A squeegee frame under a cleaning robot hinges on two hangers below the floor plate, one at each side. Please design the hanger; we need 4,000 a year.

Measured from the machine's centreline (x), forward (y) and up from the floor (z):
- The hinge axis runs along x at y = 40, z = 104. The pin is 9.9 mm thick, and a clip 16 mm across holds it on the outside.
- The frame's cheeks are 4 mm thick and have their outer faces at x = ±150. A bush flange 1 mm thick stands on each, and welding scatters by a few tenths.
- The floor plate's underside is at z = 150.
- The lift actuator peaks at 900 N, up or down, right beside one hanger; let one bear it all. A snagged squeegee adds 140 N rearward.
- The frame turns by a few degrees, in spray and dirt.

The pin pulls or pushes on this eye and bends it a little sideways. A flat laser-cut blank of 6 mm S235 is enough, with its hole reamed to 10 mm for the pin. It is welded to the floor plate and coated with it. The hole is plugged for the coating: a coat of 0.06 to 0.1 mm on its wall would take 0.12 to 0.2 mm off its diameter, and the pin has only 0.1 mm of play. Grease then keeps rust out of the bare hole.

The eye has a radius of 13 mm. 900 N give 900 / (16 x 6) = 9 MPa beside the hole and 900 / (10 x 6) = 15 MPa on the pin's bearing face. The middle of the cheek lies 6.8 mm inward of the middle of the hanger, which adds a bending moment of 900 x 6.8 = 6120 Nmm. That is 6120 / (16 x 6² / 6) = 64 MPa beside the hole and 6120 / (10 x 6² / 6) = 102 MPa at the edges of the bearing face. In all they see 73 and 117 MPa, and S235 yields at 235 MPa, so strength is no concern.

The plate rises 46 mm from the pin to the floor plate. Its rear edge is upright and its front edge slopes out, which makes the foot 53 mm long. That gives the weld length against the rearward pull, which acts on a 46 mm lever.

The inner face stands at x = 151.8. Of the 1.8 mm beside the cheek, the bush's flange takes 1 mm and the rest is for the scatter of welding.

The model, in CadQuery:

```python
"""Lift hanger. The origin lies on the hinge axis, in the middle of the plate's thickness; y points forward and z up."""

import cadquery as cq

FLOOR_Z = 160
FLOOR_T = 10
RAIL_T = 6
PIN_D = 10
LIFT_Z = 104
rear = 13
front = 40
long = FLOOR_Z - FLOOR_T - LIFT_Z
t = RAIL_T
d = PIN_D

result = (
    cq.Workplane("YZ")
    .moveTo(-13, 0)
    .lineTo(-rear, long)
    .lineTo(front, long)
    .lineTo(13, 0)
    .threePointArc((0, -13), (-13, 0))
    .close()
    .moveTo(0, 0)
    .circle(d / 2)
    .extrude(t / 2, both=True)
)
```
